- Closes the hole where a cable bundle enters the electronics bay of a factory robot, and keeps the cables off the iron.
- Hole: 70 mm, left as cast, through a wall 21 mm thick.
- Bundle: about 24 mm across, through the middle of the hole. Its plugs are already on and are wider than the bundle.
- It goes in by hand from the side away from the bay, and must stay put without screws or glue.
- Inside the bay it may stand out 5 mm at most; clips and cables follow at once.
- Oil mist and dust, no pressure.
- 400 needed a year.

A cast hole varies in size, so the piece that fills it should give. I mould it in nitrile, which stands oil mist, in a three-part mould.

It is a shallow cup. The skirt is 70.8 mm across for the 70 mm hole and grips by its own squeeze where the hole is true to size. It reaches 25 mm in, through the wall and 4 mm into the bay, within the 5 mm allowed. Its inside widens by 1 mm toward the open end, which lets the core draw out.

Squeeze alone won't hold it in every frame. A hole of this size, left as cast, can come out about 1 mm too large, and at 71 mm the skirt is 0.2 mm loose. So the skirt ends in a lip 74 mm across, which begins 22 mm from the flange, 1 mm beyond the wall, and reaches 1.5 mm past the edge of even a 71 mm hole. The lip tapers to 68 mm at its tip, so that a thumb can start it. It can't be much wider, since a side wall of the bay begins 3 mm from the hole's edge. The lip is why the mould needs three parts instead of two: the core and the ring round the skirt are separate, so that the core draws out first and the skirt can fold inward to free the lip.

A flange of 82.8 × 3 mm stops it against the wall and covers the rough edge of the hole.

The floor of the cup is only 2 mm thick, with a 25 mm hole, so it follows the bundle when that moves. The plugs won't pass this hole, so the grommet is slit with a knife and laid round the cables.

The part in build123d (millimetres):

```python
"""Bay grommet."""

import math
from build123d import *

def outline(points):
    """A closed outline through (x, y) or (x, y, corner radius)."""
    if sum(a[0] * b[1] - a[1] * b[0] for a, b in zip(points, [*points[1:], points[0]])) < 0:
        points = points[::-1]
    ends, edges = [], []
    for before, here, after in zip([points[-1], *points], points, [*points[1:], points[0]]):
        p = Vector(here[:2])
        a, b = (Vector(before[:2]) - p).normalized(), (Vector(after[:2]) - p).normalized()
        r, half = (here[2] if len(here) > 2 else 0), math.radians(a.get_angle(b)) / 2
        ends.append((p + a * (r / math.tan(half)), p + b * (r / math.tan(half))))
        if r:
            edges.append(Edge.make_three_point_arc(ends[-1][0], p + (a + b).normalized() * (r / math.sin(half) - r), ends[-1][1]))
    edges += [Edge.make_line(a[1], b[0]) for a, b in zip(ends, [*ends[1:], ends[0]]) if (a[1] - b[0]).length > 1e-6]
    return Face(Wire(edges))


def spun(profile, place=Pos(), arc=360):
    """A body of revolution about z through (radius, z) or (radius, z, corner radius)."""
    with BuildPart() as body:
        revolve(Plane.XZ * outline(profile), Axis.Z, arc)
    return place * body.part


BAY_ENTRY_D = 70

r = BAY_ENTRY_D / 2 + 0.4
with BuildPart() as grommet:  # slit with a knife to go round the harness
    add(spun([(12.5, 0), (r + 6, 0), (r + 6, 3), (r, 3), (r, 25), (r + 1.6, 25), (r - 1.4, 28), (r - 4, 28), (r - 4.5, 2, 1), (12.5, 2)]))  # with a lip behind the wall

result = grommet.part
```
